This is the rear half of the wall round a six-sided electrics console, 50 a year. Heights are from the base, sideways places from each wall's middle, plus to the right; left and right are as seen from outside.

There are three flat sides at 60° to each other: the centre one 336 mm wide, the outer ones 290 mm. The roof's flaps meet them 148.7 mm up and are joined for good, as is the front half at both ends.

- Centre side: four cable glands stick out at ±42 and ±86 mm, 28 mm up, 35 mm over their corners. They sit in an upright plate on the base, 290 mm wide and 56 mm high, just behind this side. The finished hood must lift straight off over them. It is held to that plate by M4 screws at ±128 mm, 28 mm up. An M5 earth stud sits 100 mm up.
- Left outer side: an 80 mm fan inside, 85 mm up, with screws on a 71.5 mm square, and a 16 mm threaded socket at +100 mm, 40 mm up.
- The other outer side lets air in.

No finger may get through.

One strip of 1.5 mm DC01 makes all three sides with two 60° bends, so only the ends and the top need welding. The laser cuts every opening in the flat, and black powder covers it, except in the earth stud's hole and on a 12 mm spot round it inside: these are masked, as the earth needs bare steel.

The glands must not trap the hood, so the centre side has a notch open at the bottom, 216 mm wide and 48 mm high. The outer glands reach 103 mm from the middle and 45 mm up, so it clears them. The glands' plate closes the notch to fingers from behind: it overlaps it by 8 mm at the top and 37 mm at each side. The screw holes beside it are 5.5 mm for M4, which lets the hood settle.

Air passes through slots 5 mm wide, too narrow for a finger, with 4 mm bars between. Nine slots of 36 to 72 mm follow the fan's round mouth. On the other side 21 slots, each 80 mm long, give about 8,300 mm², over three times the outlet's area, so the inlet doesn't throttle the fan.

The end edges are cut back by 0.9 mm, so that they meet the front half's inner edges for a corner seam.

The part in FreeCAD (millimetres):

```python
"""Rear wall."""

import math
import FreeCAD as App
import Part
from FreeCAD import Vector

PAIRS = (210, 330, 90)  # bearings of the console's three wider sides; 90 is the centre side of this wall
HOOD_T, HOOD_BEND_R, HOOD_H, WALL_H = 1.5, 1.5, 220, 150
PANEL_HALF, WALL_REACH, ROOF_REACH = 145, 278, 168
FAN_SIDE, INLET_SIDE, FRONT = 30, 150, 270  # bearings of the three rectangular ones of the six sloping panels
M4_HOLE = 4.5
M5_HOLE = 5.5
NOTCH_W, NOTCH_H, NOTCH_R, HOOD_SCREW_SIDE = 216, 48, 6, 128
FAN_AT = 85
FAN_PITCH = 71.5
LOUVRE_W, LOUVRE_PITCH, FAN_LOUVRES, INLET_L, INLET_COUNT = 5, 9, (36, 54, 64, 70, 72, 70, 64, 54, 36), 80, 21
REMOTE_AT, REMOTE_HOLE = (100, 40), 16.2  # the remote lead's socket, beside the fan
WALL_EARTH = (0, 100)
STUD_HOLE = 5
GLAND_H = 28


def about(bearing, x, y=0, z=0):
    """A point turned about the upright axis."""
    return App.Rotation(Vector(0, 0, 1), bearing).multVec(Vector(x, y, z))


WALL_CORNER = about(-60, WALL_REACH, PANEL_HALF)
# each side's wall: its distance from the upright axis and its half width
SIDES = {a: (WALL_REACH, PANEL_HALF) for a in (FRONT, FAN_SIDE, INLET_SIDE)}
SIDES.update({a: (WALL_CORNER.x, -WALL_CORNER.y) for a in PAIRS})
slope = math.atan2(HOOD_H - WALL_H, WALL_REACH - ROOF_REACH)
WALL_TOP = WALL_H - HOOD_T * math.cos(slope)
REAR_WALLS = (FAN_SIDE, FAN_SIDE + 60, INLET_SIDE)


def wall_plane(bearing):
    """The outside of a wall: x across, y up from the base."""
    turn = App.Rotation(about(bearing, 0, 1), Vector(0, 0, 1), about(bearing, 1), "ZXY")
    return App.Placement(about(bearing, SIDES[bearing][0]), turn)


def hole(x, y, diameter):
    """A cutter for a round hole, through the wall."""
    return Part.makeCylinder(diameter / 2, 3 * HOOD_T, Vector(x, y, -2 * HOOD_T))


def louvre(x, y, length):
    """A cutter for an upright slot, through the wall."""
    r, z = LOUVRE_W / 2, -2 * HOOD_T
    h = length / 2 - r
    a, b = Vector(x + r, y - h, z), Vector(x + r, y + h, z)
    c, d = Vector(x - r, y + h, z), Vector(x - r, y - h, z)
    outline = Part.Wire([
        Part.LineSegment(a, b).toShape(),
        Part.Arc(b, Vector(x, y + h + r, z), c).toShape(),
        Part.LineSegment(c, d).toShape(),
        Part.Arc(d, Vector(x, y - h - r, z), a).toShape(),
    ])
    return Part.Face(outline).extrude(Vector(0, 0, 3 * HOOD_T))


FAN_SCREWS = [(x * FAN_PITCH / 2, FAN_AT + y * FAN_PITCH / 2) for x in (-1, 1) for y in (-1, 1)]
HOOD_SCREWS = [(side * HOOD_SCREW_SIDE, GLAND_H) for side in (-1, 1)]
LOUVRES = {side: [((k - (len(lengths) - 1) / 2) * LOUVRE_PITCH, length) for k, length in enumerate(lengths)]
           for side, lengths in ((FAN_SIDE, FAN_LOUVRES), (INLET_SIDE, [INLET_L] * INLET_COUNT))}
bearings = REAR_WALLS

mitre = HOOD_T * math.tan(math.radians(30))


def corner(a, way, inside, short):
    wall, wall_half = SIDES[a]
    return about(a, wall - inside * HOOD_T, way * (wall_half - short * mitre))


ends = list(zip((bearings[0], bearings[1], bearings[1], bearings[2]), (-1, -1, 1, 1)))
outer = [corner(a, way, False, a != bearings[1]) for a, way in ends]
inner = [corner(a, way, True, True) for a, way in ends]

plan = Part.Face(Part.makePolygon(outer + inner[::-1] + outer[:1]))
strip = plan.extrude(Vector(0, 0, WALL_TOP))
for points, radius in ((outer, HOOD_BEND_R + HOOD_T), (inner, HOOD_BEND_R)):
    middles = [point + Vector(0, 0, WALL_TOP / 2) for point in points[1:3]]
    bends = [e for e in strip.Edges if any(e.CenterOfMass.distanceToPoint(m) < 0.01 for m in middles)]
    strip = strip.makeFillet(radius, bends)

cutters = []
for a in bearings:
    cuts = [louvre(x, FAN_AT, length) for x, length in LOUVRES.get(a, [])]
    if a == FAN_SIDE:
        cuts += [hole(x, y, M4_HOLE) for x, y in FAN_SCREWS]
        cuts.append(hole(*REMOTE_AT, REMOTE_HOLE))
    if a in PAIRS:
        notch = Part.makeBox(NOTCH_W, 2 * NOTCH_H, 3 * HOOD_T, Vector(-NOTCH_W / 2, -NOTCH_H, -2 * HOOD_T))
        cuts.append(notch.makeFillet(NOTCH_R, [e for e in notch.Edges if e.BoundBox.ZLength > HOOD_T]))
        cuts += [hole(x, y, M5_HOLE) for x, y in HOOD_SCREWS]
    if a == PAIRS[-1]:
        cuts.append(hole(*WALL_EARTH, STUD_HOLE))
    cutters += [c.transformed(wall_plane(a).toMatrix()) for c in cuts]

result = strip.cut(cutters)
Part.show(result)
```
